A crawler's track is tightened by a screw that pushes this rod, and the rod pushes the idler through a coil spring. Datum: the spring's front face with the track taut, in mm.

- Spring: 48 inside, 315 free, 260 fitted; 12.7 kN fitted, 17.4 kN after 20 more.
- Seat plate ahead of the datum: 15 thick, bore 36.6, welded on.
- Push plate behind the spring: 20 thick, bore 36.6. It slides 20 forward and must then stop.
- An M24 x 70 bolt with a 4 mm washer, 44 across, holds the push plate from behind. It should also compress the spring at assembly.
- Screw: fixed lengthwise, collar face 190 ahead. From there it is 22 thick for 135, then M20 from 141 to 295.
- The rod travels 100 forward, ending at the collar, and 20 back.
- Mud must not reach the thread.
- 240 a year.

All features share one axis, so it is turned from S355 bar, which also welds well to the seat.

The nose is 36 across and 90 long, so it meets the collar after 100 mm of travel. The body is 42, inside the 48 mm spring. Its front shoulder locates the seat; the weld carries the force. At the rear a 36 mm spigot, 40 long, carries the push plate, and its shoulder stops the plate after 20 mm.

Inside, a 22.5 mm sheath runs 145 deep over the screw's shank. Then come 30 mm of M20 thread, of which at least 28 are engaged at both ends of travel, and a 21 mm room for grease. The screw's thread never leaves the rod.

The rear is tapped M24 for 74 mm. With the spring free, the bolt already holds by 11 mm, so it draws the spring in by 55 mm without a press.

The section most stressed by the spring, at the seat, has 620 mm²: 28 MPa.

CAD program (CadQuery, mm):

```python
"""Spring rod. Its nose is at z = 0: a sheath for the screw, the screw's nut, a grease room, and the preload bolt's thread. The spigot's shoulder ends the recoil."""

import math
import cadquery as cq

PLATE_T = 20
RECOIL = 20
SPRING_L = 260
ROD_D = 42
ROD_END_D = 36
ROD_NOSE_L = 90
ROD_LEAD = 2
SHEATH_D, SHEATH_L, ROD_NUT_L, ROD_BORE, PRELOAD_BOLT, PRELOAD_TAP = 22.5, 145, 30, 21, (24, 70), 74
SCREW_D = 20
POINT_ANGLE = 140
ROD_L = ROD_NOSE_L + SPRING_L + PLATE_T
SPIGOT_L = PLATE_T + RECOIL
LEAD_IN = 1


def tan(degrees):
    return math.tan(math.radians(degrees))


def point_of(d):
    """Length of a drill's point."""
    return d / 2 / tan(POINT_ANGLE / 2)


end, body, spigot = ROD_END_D / 2, ROD_D / 2, ROD_L - SPIGOT_L
nut_end, tapped = SHEATH_L + ROD_NUT_L, ROD_L - PRELOAD_TAP
rod = (
    cq.Workplane("XZ")
    .polyline([
        (SHEATH_D / 2, 0), (end - LEAD_IN, 0), (end, LEAD_IN), (end, ROD_NOSE_L), (body, ROD_NOSE_L), (body, spigot), (end, spigot),
        (end, ROD_L - ROD_LEAD), (end - ROD_LEAD, ROD_L), (PRELOAD_BOLT[0] / 2, ROD_L), (PRELOAD_BOLT[0] / 2, tapped), (ROD_BORE / 2, tapped),
        (ROD_BORE / 2, nut_end), (SCREW_D / 2, nut_end - point_of(ROD_BORE - SCREW_D)),
        (SCREW_D / 2, SHEATH_L + point_of(SHEATH_D - SCREW_D)), (SHEATH_D / 2, SHEATH_L),
    ])
    .close()
    .revolve(360, (0, 0, 0), (0, 1, 0))
)

result = rod
```
